- Job: holds a marker lamp on the nose of a robotic lawn mower, under its hood.
- Datum: the top of the deck it stands on. The hood is 24 mm above.
- The deck is 3 mm thick, with two holes for 2.9 mm screws from below, 40 mm apart and 5.2 mm behind the housing's front.
- LED board: 96 x 17 x 1.6 mm, upright, facing forward, its top edge at 21.6 mm.
- An amber polycarbonate lens is glued on. Its lid rests at 21.8 mm; its front is 103.6 mm wide and reaches down to 11.2 mm.
- The board's 2.2 mm lead leaves at the rear in a grommet for a 5 mm notch.
- Rain, sun and vibration; no other load.
- 16,000 a year.

The lens settles the material: polycarbonate against polycarbonate expands alike in the sun, which spares the glue line. The housing is an injection-moulded tray of 112 x 17 mm with 2 mm walls, open at the top, so board, grommet and lens all go in from above.

The front wall is cut down to a sill at 11 mm, which the lens is glued to. At the rear a 5 mm notch, open at the top, takes the grommet with its lead already through it. Both openings face the pull, so the mould needs no slides.

Two slotted posts hold the ends of the board. Their slots widen upward, which gives draft and guides the board in; the lens lid then keeps it down. Two bosses rise from the floor at the deck's holes. Their pilot holes are 7.8 mm deep, for the 6.5 mm of screw that comes through the deck, and closed at the top to keep water out.

The part in build123d (millimetres):

```python
"""Lamp housing."""

import math
from build123d import *

LAMP_LENGTH = 112
LAMP_DEPTH = 17
LAMP_SILL = 11
LAMP_TOP = 196
LAMP_SCREW = (20, 5.2)
FRONT_DECK = 172
BOARD_T = 1.6
LAMP_BOARD = (96, 17)
TAPPING = {2.9: (2.3, 3.3, 6.5), 3.5: (2.8, 4, 8), 4.2: (3.3, 4.7, 9)}


def slope(degrees):
    return math.tan(math.radians(degrees))


def pairs(spots):
    """Each spot on the left, then on the right."""
    return [(side * p[0], *p[1:]) for p in spots for side in (1, -1)]


def square(x0, x1, y0, y1):
    return [(x0, y0), (x1, y0), (x1, y1), (x0, y1)]


def rod(d, z0, z1, at=(0, 0), d1=None):
    """Round, d across at z0 and d1 at z1."""
    plane = Plane((at[0], at[1], z0), x_dir=(1, 0, 0), z_dir=(0, 0, z1 - z0))
    return Solid.make_cone(d / 2, d1 / 2, abs(z1 - z0), plane) if d1 else Solid.make_cylinder(d / 2, abs(z1 - z0), plane)


def boss(d, face, root, at=(0, 0), draft=0.7):
    """Round with draft: d across at its face, wider at its root."""
    return rod(d, face, root, at, d + 2 * slope(draft) * abs(root - face))


def core_pin(d, face, end, at=(0, 0)):
    """A cored pilot hole, d across where the screw grips."""
    return boss(d + 0.08, face, end, at, -0.6)


def corners(points):
    """For each corner of a flat outline: the corner, the way that it moves when the outline grows by 1, and the sides' ways."""
    ps = [Vector(p[0], p[1]) for p in points]
    hand = math.copysign(1, sum(a.cross(b).Z for a, b in zip(ps, ps[1:] + ps[:1])))
    for before, p, after in zip(ps[-1:] + ps[:-1], ps, ps[1:] + ps[:1]):
        a, b = (p - before).normalized(), (after - p).normalized()
        yield p, Vector(a.Y + b.Y, -a.X - b.X) * hand / (1 + a.dot(b)), a, b, math.copysign(1, a.cross(b).Z * hand)


def outline(points, z, radius=0, grow=0):
    """A closed wire at height z, grown all round, with rounded corners."""
    if not radius:
        return Wire.make_polygon([p + out * grow + Vector(0, 0, z) for p, out, *_ in corners(points)])
    arcs = []
    for p, out, a, b, convex in corners(points):
        p, r, half = p + out * grow + Vector(0, 0, z), max(radius + convex * grow, 0.4), math.acos(a.dot(b)) / 2
        arcs.append((p - a * r * math.tan(half), p + (b - a).normalized() * r * (1 / math.cos(half) - 1), p + b * r * math.tan(half)))
    return Wire([e for arc, after in zip(arcs, arcs[1:] + arcs[:1]) for e in (Edge.make_three_point_arc(*arc), Edge.make_line(arc[2], after[0]))])


def block(points, z0, z1, radius=0, grow=0, draft=0):
    """An outline drawn from z0 to z1; it narrows on the way by the draft."""
    start = outline(points, z0, radius, grow)
    if not draft:
        return Solid.extrude(Face(start), (0, 0, z1 - z0))
    return Solid.make_loft([start, outline(points, z1, radius, grow - slope(draft) * abs(z1 - z0))], ruled=True)


LAMP_PLAN = square(-LAMP_LENGTH / 2, LAMP_LENGTH / 2, 0, LAMP_DEPTH)
LAMP_HEIGHT, LAMP_BOARD_Y = LAMP_TOP - FRONT_DECK - 2.2, 11


def lamp_notches():
    """The window, and the way out for the cable."""
    return [block(square(-LAMP_LENGTH / 2 + 4, LAMP_LENGTH / 2 - 4, -1, 2.6), LAMP_HEIGHT, LAMP_SILL, draft=1), block(square(-2.5, 2.5, LAMP_DEPTH - 2.6, LAMP_DEPTH + 1), LAMP_HEIGHT, LAMP_HEIGHT - 5, draft=1)]


pilot, _, boss_d = TAPPING[2.9]
screws = pairs([LAMP_SCREW])
with BuildPart() as housing:
    add(block(LAMP_PLAN, LAMP_HEIGHT, 0, 3, draft=0.7))
    add(block(LAMP_PLAN, LAMP_HEIGHT, 2, 3, -2, 0.7), mode=Mode.SUBTRACT)
    add(lamp_notches(), mode=Mode.SUBTRACT)
    add([boss(boss_d, 9.5, 1, p) for p in screws])
    add([core_pin(pilot, 0, 7.8, p) for p in screws], mode=Mode.SUBTRACT)
    add([block(square(x - 2, x + 2, LAMP_BOARD_Y - 3.5, LAMP_DEPTH - 1), 1, 12, draft=0.7) for x in (-LAMP_BOARD[0] / 2, LAMP_BOARD[0] / 2)])
    add(block(square(-LAMP_BOARD[0] / 2, LAMP_BOARD[0] / 2, LAMP_BOARD_Y - BOARD_T, LAMP_BOARD_Y), LAMP_HEIGHT - LAMP_BOARD[1] - 0.2, 13, grow=0.1, draft=-0.7), mode=Mode.SUBTRACT)

result = housing.part
```
